- A toy's head turns on its body by hand, 20 degrees each way. This piece is the pivot and ties the two together.
- Datum: the head's flat underside, on the neck's axis.
- Head: two shells that close from front and rear, with a 20.2 mm hole through a 2 mm floor. Inside, two side rails stand 26.5 apart, with lips 5.25 up. The piece must turn with the head.
- Body: 20.4 mm hole, from 0 to 2.5 down.
- Below it, a felt ring with a 20.4 hole, squeezed between 2.5 and 4.7 down.
- Plate under the felt: 20 mm recess with its floor 5.2 down, 2.5 thick there. Three 2.6 x 8 screws come up through it, 6.6 from the axis, at 60, 180 and 300 degrees.
- Two leads with a 4.5 x 3.5 plug pass through the middle, then a sleeve made for an 8 mm hole.
- Pull on the head: 90 N. Yearly need: 100,000.

The pivot turns slowly and by hand, so a plain ABS tube in the body's hole is bearing enough, and it can be moulded in one piece with its flange.

The tube is about 20 mm outside and runs from the plate's recess to just above the head's floor. Inside it is cored to 15 mm, with three 5.2 mm bosses for the screws. They leave an 8 mm way between them for plug and leads. The flange's hole is 7.8 mm, so the sleeve sits tight.

The flange is 24 x 26 mm and 2.8 thick, with rounded corners. Its straight sides lie between the head's rails, so the head takes the collar round with it. It slides in from the open side before the second shell closes, and needs no screws there.

In a 90 N pull the head's floor lifts the flange, and the tube passes the load to three screws, 30 N each, with 5.5 mm of thread. The tube's 0.6 degrees of draft still leaves it free in the body's hole.

The model, in FreeCAD:

```python
"""Neck collar."""

import math
import FreeCAD as App
import Part
from FreeCAD import Vector

FORE = Vector(1, 0, 0)
UP = Vector(0, 0, 1)
SHELL = 2.0
DRAFT = 0.6
PILOT_D = 2.0
BOSS_D = 5.2
THRUST_H = 0.5
NECK_D = 20
NECK_WALL = 2.4
WIRE_WAY = 8
NECK_SCREW_R = 6.6
NECK_SCREWS = (60, 180, 300)  # the leads leave between the front two
FLANGE, FLANGE_Z = (24, 26, 2.8), SHELL + 0.2
FELT_GAP = 2.2
NECK_RECESS = 0.5
NECK_PLATE_TOP = -THRUST_H - SHELL - FELT_GAP


def slope(degrees):
    return math.tan(math.radians(degrees))


def post(start, way, d, length, draft=DRAFT):
    """A round boss or hole, d across at its start, that widens by the draft along its way."""
    return Part.makeCone(d / 2, d / 2 + length * slope(draft), length, start, way)


def lead_in(mouth, way, d, size=0.3):
    """The chamfer at the mouth of a hole that goes in along way."""
    return post(mouth + way * (size + 0.1), -way, d - 0.2, size + 0.1, 45)


def pilot(mouth, way, depth, d=PILOT_D):
    """The drafted hole in which a tapping screw forms its thread."""
    return post(mouth, way, d + 0.1, depth, -DRAFT).fuse(lead_in(mouth, way, d + 0.1))


def at_screws(shape):
    """Copies of a shape, made on the fore axis, at each of the neck screws."""
    return [shape.rotated(Vector(0, 0, 0), UP, a) for a in NECK_SCREWS]


foot = NECK_PLATE_TOP - NECK_RECESS
long = FLANGE_Z - foot
screw_foot = FORE * NECK_SCREW_R + UP * foot

collar = post(UP * foot, UP, NECK_D - 0.1, long)

# The bore widens downwards; its seam lies within the rear boss
bore_r = (NECK_D - 2 * NECK_WALL - 0.2) / 2
bore = Part.makeCone(bore_r + (long + 1) * slope(DRAFT), bore_r, long + 1, UP * (foot - 1))
collar = collar.cut(bore.rotated(Vector(0, 0, 0), UP, 180))

bosses = at_screws(post(screw_foot, UP, BOSS_D, long))

flange = Part.makeBox(*FLANGE, Vector(-FLANGE[0] / 2, -FLANGE[1] / 2, FLANGE_Z))
corners = [e for e in flange.Edges if e.BoundBox.ZLength > FLANGE[2] / 2]
flange = flange.makeFillet(7.5, corners)
flange = flange.cut(Part.makeCylinder(WIRE_WAY / 2 - 0.1, FLANGE[2] + 2, UP * (FLANGE_Z - 1)))

collar = collar.multiFuse(bosses + [flange]).removeSplitter()
for hole in at_screws(pilot(screw_foot, UP, long + 0.6)):
    collar = collar.cut(hole)

result = collar
Part.show(result)
```
